On the right side of a robot's wrist, motor leads of 9 and 7 mm coil and uncoil as the joint bends, and this cover shuts their dry room against dust and gravel while giving them 23 mm of depth beyond the housing's joint face. The housing's rim is 18 mm wide and follows an outline round two circles, radius 118 mm at the bend axis and radius 100 mm 440 mm behind it. An air hose and a tool cable run over the outside and are held by a clamp with one M8 screw, 250 mm behind the bend axis on the centre line, that reaches 12 mm into the cover; 1,000 covers are needed a year.

The leads need 23 mm, so the room is 25 mm deep under a 5 mm roof, which makes the cover 30 mm high.

It is an A356 gravity die casting: a permanent mould pays at this number and gives a long thin shell with little hand work. The walls lean by 12° to leave the mould, and the roof's edge is rounded by 12 mm, so hose and cable slide over it.

The 10 mm flange follows the housing's rim. Twelve M6 screws stand 7 mm in from its edge, and an O-ring groove runs inside them, 2.5 mm wide and 1.5 mm deep. Nothing in this cover has to line up with a shaft, so it needs no dowels.

A 5 mm roof is too thin for the clamp's M8 screw. A boss inside deepens the metal to 14 mm there.

The part in CadQuery (millimetres):

```python
"""Cable cover. The joint face is z = 0, and the bend axis runs along Z through the origin."""

import math
import cadquery as cq

metric = {6: {"clear": 6.6, "sink": 11}}
clamp_screw = 8


def polar(radius, angle, centre=(0, 0)):
    return centre[0] + radius * math.cos(math.radians(angle)), centre[1] + radius * math.sin(math.radians(angle))


cover_gland = {"width": 2.5, "depth": 1.5}  # the groove of an O-ring
cover_flange, cover_inset, cover_wall, cover_draft, cover_round = 10, 14, 5, 12, 12
cover_screw = 6
cover_edge = 7
cover_spot = 1
cable_cover_height = 30
cover_blend = 2
cover_seal_inset = 12.6
wrist_outline = [(0, 0, 118), (440, 0, 100)]  # from the bend axis, with X running back along the forearm
cable_cover_stations = 12
wrist_clamp = (250, 0)  # on the cable cover


def inset(circles, by):
    return [(x, y, r - by) for x, y, r in circles]


def belted(circles, z=0):
    """The outline round two circles (x, y, r) on the X axis, drawn anticlockwise at height z."""
    (x0, _, r0), (x1, _, r1) = circles
    leave = math.degrees(math.acos((r0 - r1) / (x1 - x0)))
    return (
        cq.Workplane("XY", origin=(0, 0, z))
        .moveTo(*polar(r0, leave, (x0, 0)))
        .threePointArc((x0 - r0, 0), polar(r0, -leave, (x0, 0)))
        .lineTo(*polar(r1, -leave, (x1, 0)))
        .threePointArc((x1 + r1, 0), polar(r1, leave, (x1, 0)))
        .close()
    )


def stations(circles, count):
    """Evenly spaced screw places along a cover's rim, from the middle of its first arc."""
    (x0, _, r0), (x1, _, r1) = inset(circles, cover_edge)
    leave = math.acos((r0 - r1) / (x1 - x0))
    first_arc, line, second_arc = r0 * (math.pi - leave), (x1 - x0) * math.sin(leave), r1 * leave  # along one half of the rim
    half = first_arc + line + second_arc
    points = []
    for k in range(count):
        s = 2 * half * k / count
        side = 1 if s <= half else -1
        s = min(s, 2 * half - s)
        if s < first_arc:
            x, y = polar(r0, 180 - math.degrees(s / r0), (x0, 0))
        elif s < first_arc + line:
            start = polar(r0, math.degrees(leave), (x0, 0))
            x = start[0] + (s - first_arc) * math.sin(leave)
            y = start[1] - (s - first_arc) * math.cos(leave)
        else:
            x, y = polar(r1, math.degrees(leave - (s - first_arc - line) / r1), (x1, 0))
        points.append((round(x, 1), round(side * y, 1)))
    return points


cable_cover_screws = stations(wrist_outline, cable_cover_stations)

# skin
(x0, _, r0), (x1, _, r1) = inset(wrist_outline, cover_edge)
blend_edges = cq.selectors.BoxSelector(
    (x0 - r0, -r0, cover_flange - 1), (x1 + r1, r0, cover_flange + 1), boundingbox=True
)  # the foot of the raised part, inside the rim
skin = (
    belted(wrist_outline)
    .extrude(cover_flange, taper=3)
    .union(belted(inset(wrist_outline, cover_inset), cover_flange).extrude(cable_cover_height - cover_flange, taper=cover_draft))
    .edges(blend_edges)
    .fillet(cover_blend)
    .edges(">Z")
    .fillet(cover_round)
)

# room, with a boss for the clamp's screw
boss_foot = cable_cover_height - 14
boss = (
    cq.Workplane("XY", origin=(*wrist_clamp, boss_foot))
    .circle(11)
    .extrude(cable_cover_height - boss_foot, taper=-4)
)
room = (
    belted(inset(wrist_outline, cover_inset + cover_wall - 2))
    .extrude(cable_cover_height - cover_wall, taper=cover_draft)
    .edges(">Z")
    .fillet(cover_round - cover_wall)
    .cut(boss)
)

# the seal's groove runs inside the screws
groove = (
    belted(inset(wrist_outline, cover_seal_inset - cover_gland["width"] / 2))
    .extrude(cover_gland["depth"])
    .cut(belted(inset(wrist_outline, cover_seal_inset + cover_gland["width"] / 2)).extrude(cover_gland["depth"]))
)

result = (
    skin.cut(room)
    .cut(groove)
    .copyWorkplane(cq.Workplane("XY", origin=(0, 0, cover_flange + cover_blend)))
    .pushPoints(cable_cover_screws)
    .cboreHole(metric[cover_screw]["clear"], metric[cover_screw]["sink"], cover_spot + cover_blend)
    .copyWorkplane(cq.Workplane("XY", origin=(0, 0, cable_cover_height)))
    .pushPoints([wrist_clamp])
    .hole(clamp_screw, 15)
)
```
